This shaft carries and turns the front wheel beam of a toy car at up to 267 rpm. Measured forward along it from the front wheels' axis, the fixed gearbox supports it in bores of 4.15 mm at -54.9 to -53.5 and -24.5 to -22.2, and of 4.65 mm at -8.4 to -6.2. A loose gear of 4.15 mm bore turns on it from -21.5 to -15.05. The output gear, with a hexagonal bore 4.56 mm across flats, fills -14.1 to -8.65 and pushes the shaft's pull-out load into the front wall.

A clutch dog of 3.92 mm bore and 9 mm length is pressed on from the front and must stop at -3.6. A DIN 6799 clip of 3.2 mm holds its spring pack at 7.2, against 22 N. The beam's own bearings are bores of 4.65 mm at -5.6 to -3.64, and of 4.15 mm from 8.1 to a blind end at 10.2. Loads are 0.3 N m, a 90 N pull, and 2.2 N m of bending from a knocked wheel. 100,000 a year.

The bores call for 4 and 4.5 mm, and the knock checks them. At a 4 mm section, 2200 N mm gives at most 2200/6.28 = 350 MPa, about half the 650 MPa at which hard-drawn wire yields. The front journal, which takes the full moment, is 4.5 mm thick and sees 246 MPa.

The shaft steps down from its middle toward both ends, so that every part slides on from its own side:

- a 6 mm collar, 0.8 mm wide, that passes the pull to the output gear;
- a hexagon 4.6 mm across flats ahead of it, which drives without a key;
- the 4.5 mm journal, whose shoulder at -3.6 stops the dog;
- a 4 mm seat for the dog, which a rolled knurl makes fast;
- a groove 3.2 mm across for the clip, near the front end, where little bending is left.

The shaft is 64.9 mm long. Collar and hexagon are formed in the header, which wastes no steel.

The model, in CadQuery:

```python
"""Spin shaft."""

from math import cos, radians
import cadquery as cq

SPIN_SHAFT_D = 4
SHAFT_END = 0.3
OUTPUT_STEPS = (0.3, 5.3, 5.45)
OUTPUT_SEAT = (4.6, 6, 0.8)
HUMP_REAR = -54.9
JOURNAL_D = 4.5
OUTPUT_X = -8.65
SHAFT_REAR = HUMP_REAR
SHAFT_FRONT = 10
DOG_X = -3.6
DOG_T = 1.9
RING_T = 2.2
SPRING_L = 5.7
WASHER_T = 1
CLIP_T = 0.6
GROOVE_D = 3.2
SPRING_X = DOG_X + DOG_T + RING_T
CLIP_X = SPRING_X + SPRING_L + WASHER_T


def turned(profile):
    """A shaft from its half section: radius and z, from the axis round to the axis."""
    return cq.Workplane("XZ").polyline(profile).close().revolve(360, (0, 0), (0, 1))


def gear_seat(seat, collar, length, r0, r1):
    """The half section of a collar that ends at z = collar and of the round over the hexagon beyond it, between shanks of radius r0 and r1."""
    flats, d, width = seat
    corner = flats / 2 / cos(radians(30))
    return [(r0, collar - width), (d / 2, collar - width), (d / 2, collar), (corner, collar), (corner, collar + length - corner + r1), (r1, collar + length)]


def hexagon_flats(seat, collar, length):
    """What the six flats take off that round."""
    return cq.Workplane("XY", origin=(0, 0, collar)).circle(5).polygon(6, seat[0] / cos(radians(30))).extrude(length)


OUTPUT_COLLAR, OUTPUT_HEX = OUTPUT_X - OUTPUT_STEPS[-1], OUTPUT_STEPS[-1]


def spin_shaft_profile():
    """z runs forward from the front wheels' axis: the loose gear's shank, collar, hexagon, front journal, and the clutch's seat ahead of its shoulder, drawn without its knurl."""
    r, journal, e = SPIN_SHAFT_D / 2, JOURNAL_D / 2, SHAFT_END
    return [(0, SHAFT_REAR), (r - e, SHAFT_REAR), (r, SHAFT_REAR + e), *gear_seat(OUTPUT_SEAT, OUTPUT_COLLAR, OUTPUT_HEX, r, journal),
            (journal, DOG_X), (r, DOG_X + journal - r), (r, SHAFT_FRONT - e), (r - e, SHAFT_FRONT), (0, SHAFT_FRONT)]


# groove for the clip
groove = (
    cq.Workplane("XY", origin=(0, 0, CLIP_X - 0.05))
    .circle(SPIN_SHAFT_D)
    .circle(GROOVE_D / 2)
    .extrude(CLIP_T + 0.05)
)

result = (
    turned(spin_shaft_profile())
    .cut(hexagon_flats(OUTPUT_SEAT, OUTPUT_COLLAR, OUTPUT_HEX))
    .cut(groove)
)
```
